A lift column on a shop robot ends in a metal plate with a bearing in it. The cap closes the column over that plate and over the ends of the sheet covers round it. Depths are from the column's front face, widths from its mid-plane.
- Plate: top face is the height datum; 10 to 98 deep, ±62.5 wide, with M3 threads 20 and 76 deep at ±32.
- Covers: outline 100 deep and 135 wide with 8 mm corners, ending 0.5 mm below the datum. Their edges must not show from above.
- The lift screw's end stays 1.5 mm below the datum.
- People may lean on the cap: allow 200 N at the front edge.
- It should be black throughout, as scratches will come. 150 a year.

Nothing stands above the plate, so the cap can be a flat slab. It is cut on a CNC router from 8 mm black acetal, which is coloured through: a scratch does not show a second colour, and no paint is needed. The router cuts the four countersinks in the same clamping, with a 90° cutter.

The outline is 101 x 136 mm with 8.5 mm corners. It stands 0.5 mm past the covers all round and hides their cut edges.

At the front the cap overhangs the plate by 10.5 mm. With 200 N there, 200 × 10.5 / 1,450 mm³ is about 1.5 MPa, so 8 mm is ample. A square upper edge would be sharp just where people lean, so it has a 0.5 mm chamfer all round. The countersinks' cutter cuts that too.

Four countersunk M3 screws go in from above, and their heads lie just under the surface. With them out, the column's top bearing can be reached.

CAD program (CadQuery, mm):

```python
"""Top cap. z = 0 is the floor; the plate's top face, from which the brief takes heights, is at COLUMN_TOP. x runs back from the column's front face."""

import cadquery as cq

HEIGHT, COLUMN_D, CAP_T = 1610, 100, 8
PROFILE_W, STRIP_T, SHEET_T, SHEET_R = 125, 3, 2, 6
COLUMN_W = PROFILE_W + 2 * (STRIP_T + SHEET_T)
COLUMN_TOP = HEIGHT - CAP_T
PLATE_BREAK = 0.5  # chamfer on the upper edge, where people lean
CLEARANCE = {2: 2.4, 2.5: 2.9, 3: 3.4, 4: 4.5, 5: 5.5, 6: 6.6, 8: 9}

# Clearance holes for M3, for ISO 10642 heads, 0.2 under the face
m = 3
sink = round(2.24 * m + 0.4, 1)

cap = (
    cq.Workplane("XY", origin=(COLUMN_D / 2, 0, COLUMN_TOP))
    .rect(COLUMN_D + 1, COLUMN_W + 1)
    .extrude(CAP_T)
    .edges("|Z")
    .fillet(SHEET_R + SHEET_T + 0.5)
    .faces(">Z")
    .edges()
    .chamfer(PLATE_BREAK)
    .faces(">Z")
    .workplane(origin=(COLUMN_D / 2 - 2, 0, HEIGHT))
    .rarray(56, 64, 2, 2)
    .cskHole(CLEARANCE[m], sink, 90)
)

result = cap
```
